- Four of these stand on two cross rails of a drone and carry its cargo tray.
- Datum: the rail's axis, which is level; mm.
- Rail: a carbon tube of 19.9 outside with a 1.5 wall. It must not be drilled.
- The tray's underside lies 56 above the axis. An M4 screw comes down through the tray, 7.5 to one side of the axis.
- Load: 20 kg of cargo at 2 g, shared by four, so about 100 N downward on each.
- Cargo hangs below: nothing may reach lower than 20 under the axis.
- The clamp is slid along the rail to meet its hole in the tray, then fixed from below.
- 400 a year, outdoors.

Since the tube can't be drilled, the clamp grips it all round. A ring with a 20 mm bore and 3.5 mm wall is slit on one side, and an M4 screw draws its two lugs together. One lug is tapped, so there is no nut to hold.

The lugs point sideways and the screw enters from below. Its head ends 13 mm under the axis, inside the ring's own 13.5 mm, so the cargo keeps its room.

A stem 12 mm square rises to the tray. It is centred 7.5 mm off the axis, under the tray's hole, and flush with the ring's side. Its 12 mm leaves 4 mm of metal round the M4 thread; 100 N presses it with less than 1 MPa.

The whole outline lies in one plane and is 12 mm thick, so it is milled from 6061 plate. The blends at ring, lug and stem suit a normal cutter.

The part in CadQuery (millimetres):

```python
"""Rail clamp."""

from math import sqrt

import cadquery as cq

TRAY_T = 3.04
PLATE = 2.28
PITCH = {3: 0.5, 4: 0.7, 5: 0.8, 6: 1}
CLEAR = {3: 3.4, 4: 4.5, 5: 5.5, 6: 6.6}
LONG_THREAD = 11
LEAD_IN = 0.5
LUG_HALF = 9
LUG_END = 5
SLIT = 1.6
BLEND_S = 3.3
ARM_Z = 920
HUB_GAP = 42  # half the room between the plates
LEG_X = 169
SPLAY = 16.5
COLLAR_PINCH = 30
COLLAR_AT = (-95, -170, -280)
RAIL_D = 20
HANGER_T = 12
HANGER_R = 13.5
HANGER_STEM = 6
HANGER_PINCH = 18
BOX_H = 218
UNDER = ARM_Z - HUB_GAP - PLATE  # the hub's underside
TRAY_Z = UNDER - BOX_H  # its top face
RAIL_EYE = (
    cq.Location((LEG_X, 0, UNDER))
    * cq.Location((0, 0, 0), (0, 1, 0), -SPLAY)
    * cq.Location((-COLLAR_PINCH, 0, COLLAR_AT[2]))
).toTuple()[0]
HANGER_H = TRAY_Z - TRAY_T - RAIL_EYE[2]


def make_rail_clamp():
    """The rail runs along z; the stem, toward +y, stands under the tray."""
    r = HANGER_R
    stem_x = r - 2 * HANGER_STEM
    lug_x = -HANGER_PINCH - LUG_END
    root_x = -sqrt(r**2 - LUG_HALF**2)  # where the lug meets the sleeve

    clamp = (
        cq.Workplane("XY")
        .moveTo(r, 0)
        .lineTo(r, HANGER_H)
        .lineTo(stem_x, HANGER_H)
        .lineTo(stem_x, sqrt(r**2 - stem_x**2))
        .threePointArc((-0.6 * r, 0.8 * r), (root_x, LUG_HALF))
        .lineTo(lug_x, LUG_HALF)
        .lineTo(lug_x, -LUG_HALF)
        .lineTo(root_x, -LUG_HALF)
        .threePointArc((0, -r), (r, 0))
        .close()
        .extrude(HANGER_T / 2, both=True)
    )

    # blends where the lug and the stem leave the sleeve
    clamp = (
        clamp.edges("|Z")
        .filter(lambda e: -r < e.Center().x < r - HANGER_STEM and e.Center().y < HANGER_H - 1)
        .fillet(BLEND_S)
    )

    # A bore with its lead-in.
    clamp = (
        clamp.faces(">Z")
        .workplane(origin=(0, 0, 0))
        .cskHole(RAIL_D, RAIL_D + 2 * LEAD_IN, 90)
    )
    clamp = clamp.cut(
        cq.Workplane("XY").box(2 * HANGER_PINCH, SLIT, HANGER_T).translate((-HANGER_PINCH, 0, 0))
    )

    # An M4 pinch screw's hole through both lugs: clear in the first, tapped in the second.
    pinch = cq.Workplane("XZ", origin=(-HANGER_PINCH, 0, 0))
    clamp = clamp.cut(pinch.circle(CLEAR[4] / 2).extrude(LUG_HALF))
    clamp = clamp.cut(pinch.circle(4 / 2).extrude(-LUG_HALF))

    # Blind thread, with three pitches of core hole under it.
    top = cq.Workplane("XZ", origin=(r - HANGER_STEM, HANGER_H, 0))
    clamp = clamp.cut(top.circle(4 / 2).extrude(LONG_THREAD))
    clamp = clamp.cut(top.circle((4 - PITCH[4]) / 2).extrude(LONG_THREAD + 3 * PITCH[4]))
    return clamp


result = make_rail_clamp()
```
